We need the front wall of a robot's drive frame, 150 a year. It ties bottom plate, drive deck and top plate together and frames the connectors. x is from its own middle, height from the bottom plate, depth from the main axis, in mm.

- Plates: 425.5 apart, M5 screws at x ±48, depth 100; the top plate also takes a Ø5 dowel at x 0.
- Deck: 20 thick, underside at 91.5, edge at depth 96; M5 threads at x −40, 0, 40 and a Ø5 dowel at x 20, all at mid-thickness. It must come level without hand-fitting.
- Cover: lies on the outside at depth 109; M4 at x ±55, heights 10 and 415.5.
- Cable hoop: radius 94, touches the inside; M3 at x 7, height 21.
- Connector panel, inside: centre (3, 215.5), M3 at ±50, ±40; 94 x 70 must stay open. Its earth stud earths the frame through this wall.
- Cable clips, inside, M3: (±44, 157.5), (44, 80.5), (7, 43.5), (16, 277.5), (−44, 337.5).
- Load: 755 N sideways from the deck when the turn axis hits its end stop.

Hoop and cover leave 15 mm between them, and I use all of it: a milled 6061-T6 plate, 126 mm wide. It stays bare, because anodising would insulate the frame from the panel's earth stud.

A groove 2 mm deep and 20.1 mm high takes the deck's edge and sets its height. The deck's dowel enters an upright slot 5.08 mm wide, so it fixes the deck sideways and doesn't fight the groove. At the top a tight dowel seat does the same job for the top plate. Nobody has to align anything.

The three deck screws come from outside. Their heads sink into 6 mm counterbores, because the cover lies flat on that face.

The connector window leaves legs of 19 and 13 mm beside it. Even if the thin leg took the whole 755 N, bending over half the window's height gives 755 x 35 / (15 x 13² / 6) = 63 MPa, well within 6061-T6. The window's corners have 8 mm radii. Panel, clips and hoop get M3 threads in the inner face, so they need no nuts.

CAD program (FreeCAD, mm):

```python
"""Front upright."""

import FreeCAD as App
import Part
from FreeCAD import Vector

PITCH = {3: 0.5, 4: 0.7, 5: 0.8, 6: 1, 10: 1.5}
CLEAR = {3: 3.4, 4: 4.5, 5: 5.5, 6: 6.6, 8: 9}
COUNTERBORE = {3: 6, 4: 8, 5: 10, 8: 14}
DOWEL_GRIP = 0.02
FACE_Y = 110
HOUSING_H, BOTTOM_T, TOP_T = 443, 7.5, 10
TOP_Z = HOUSING_H - TOP_T
FRAME_H = TOP_Z - BOTTOM_T
COVER_T = 1
UPRIGHT_X, UPRIGHT_W, UPRIGHT_T = -7, 126, 15
UPRIGHT_Y = FACE_Y - COVER_T - UPRIGHT_T  # inner face
UPRIGHT_SCREW_X, UPRIGHT_SCREW_Y = 48, 100
FRAME_DOWEL_SUNK, FRAME_SLOT_PLAY, DECK_DOWEL_X = 6, 0.08, 20
COVER_SCREW_X = 55
FACE_SCREW_H = (10, FRAME_H - 10)  # above the bottom plate
WINDOW_X, WINDOW_Z, WINDOW_W, WINDOW_H, WINDOW_R = -4, 223, 94, 70, 8
PANEL_SCREWS = [(i * 50, j * 40) for i in (-1, 1) for j in (-1, 1)]
HARNESS_CLIPS = [(-60, 165, 0), (46, 165, 180), (46, 88, 180), (0, 42, -90), (0, 285, 0), (-60, 345, 0)]  # x, z and turn of the foot, on the front upright
DECK_TOP = 119
DECK_T = 20
DECK_SCREW_X = 40
DADO_DEPTH, DADO_PLAY, DADO_Z = 2, 0.1, DECK_TOP - DECK_T - BOTTOM_T  # grooves in the uprights, which keep the deck level
FENCE_T = 1
FENCE_HOLES = [(90, 38), (270, 21)]
FENCE_R = UPRIGHT_Y - FENCE_T
CLIP_SCREW = Vector(9, 0, 0)
UP = Vector(0, 0, 1)
DOWN = Vector(0, 0, -1)
FRONT = Vector(0, -1, 0)
BACK = Vector(0, 1, 0)


def drill(places, way, d, depth):
    """Holes in a face; way points out of it."""
    return [Part.makeCylinder(d / 2, depth, place, way * -1) for place in places]


def dowel_seat(places, way, d, depth):
    """Reamed tight; the pilot drill goes deeper."""
    return drill(places, way, d - DOWEL_GRIP, depth) + drill(places, way, d - 0.2, depth + 1)


def tap(places, way, m, depth):
    """Blind threads, with the core drill three pitches deeper."""
    return drill(places, way, m, depth) + drill(places, way, m - PITCH[m], depth + 3 * PITCH[m])


def counterbore(places, way, m, depth, sunk):
    return drill(places, way, CLEAR[m], depth) + drill(places, way, COUNTERBORE[m], sunk)


def dowel_slot(point, d, play):
    """Lies along z, so that the dowel only holds across it."""
    r = (d + play) / 2
    s = (d + 1) / 2 - r
    a, b = point + Vector(-r, 0, s), point + Vector(r, 0, s)
    c, e = point + Vector(r, 0, -s), point + Vector(-r, 0, -s)
    return Part.Face(Part.Wire([
        Part.Arc(a, point + Vector(0, 0, s + r), b).toShape(),
        Part.makeLine(b, c),
        Part.Arc(c, point + Vector(0, 0, -s - r), e).toShape(),
        Part.makeLine(e, a),
    ]))


FENCE_SCREWS = {side: App.Rotation(UP, angle).multVec(Vector(FENCE_R, 0, 0)) + Vector(0, 0, h) for side, (angle, h) in zip((1, -1), FENCE_HOLES)}


def upright(side):
    """Stands on z = 0 with its inner face on y = 0; side is -1 in front."""
    outward, inward = (BACK, FRONT) if side > 0 else (FRONT, BACK)
    end_y = side * (UPRIGHT_SCREW_Y - UPRIGHT_Y)
    deck_z = DADO_Z + DECK_T / 2
    plate = Part.makeBox(UPRIGHT_W, UPRIGHT_T, FRAME_H, Vector(-UPRIGHT_W / 2, min(0, side * UPRIGHT_T), 0))
    dado = Part.makeBox(UPRIGHT_W, 2 * DADO_DEPTH, DECK_T + DADO_PLAY, Vector(-UPRIGHT_W / 2, -DADO_DEPTH, DADO_Z))
    holes = tap([Vector(i * UPRIGHT_SCREW_X, end_y, FRAME_H) for i in (-1, 1)], UP, 5, 12)
    holes += tap([Vector(i * UPRIGHT_SCREW_X, end_y, 0) for i in (-1, 1)], DOWN, 5, 12)
    holes += dowel_seat([Vector(0, end_y, FRAME_H)], UP, 5, FRAME_DOWEL_SUNK)
    holes.append(dowel_slot(Vector(DECK_DOWEL_X, 0, deck_z), 5, FRAME_SLOT_PLAY).extrude(outward * UPRIGHT_T))
    holes += counterbore([Vector(i * DECK_SCREW_X, side * UPRIGHT_T, deck_z) for i in (-1, 0, 1)], outward, 5, UPRIGHT_T, 6)
    holes += tap([screw + Vector(-UPRIGHT_X, -side * UPRIGHT_Y, 0) for screw in face_screws(side)], outward, 4, 9)
    holes += tap([FENCE_SCREWS[side] + Vector(-UPRIGHT_X, -side * FENCE_R, 0)], inward, 3, 8)
    return plate.cut(dado).cut(holes)


def face_screws(side):
    return [Vector(UPRIGHT_X + i * COVER_SCREW_X, side * FACE_Y, h) for i in (-1, 1) for h in FACE_SCREW_H]


center = Vector(WINDOW_X - UPRIGHT_X, 0, WINDOW_Z - BOTTOM_T)
window = Part.makeBox(WINDOW_W, UPRIGHT_T, WINDOW_H, center - Vector(WINDOW_W / 2, UPRIGHT_T, WINDOW_H / 2))
window = window.makeFillet(WINDOW_R, [e for e in window.Edges if abs(e.Length - UPRIGHT_T) < 1e-6])

holes = tap([center + Vector(x, 0, z) for x, z in PANEL_SCREWS], BACK, 3, 8)
holes += tap([Vector(x - UPRIGHT_X, 0, z - BOTTOM_T) + App.Rotation(BACK, turn).multVec(CLIP_SCREW) for x, z, turn in HARNESS_CLIPS], BACK, 3, 8)

result = upright(-1).cut(window).cut(holes).removeSplitter()
Part.show(result)
```
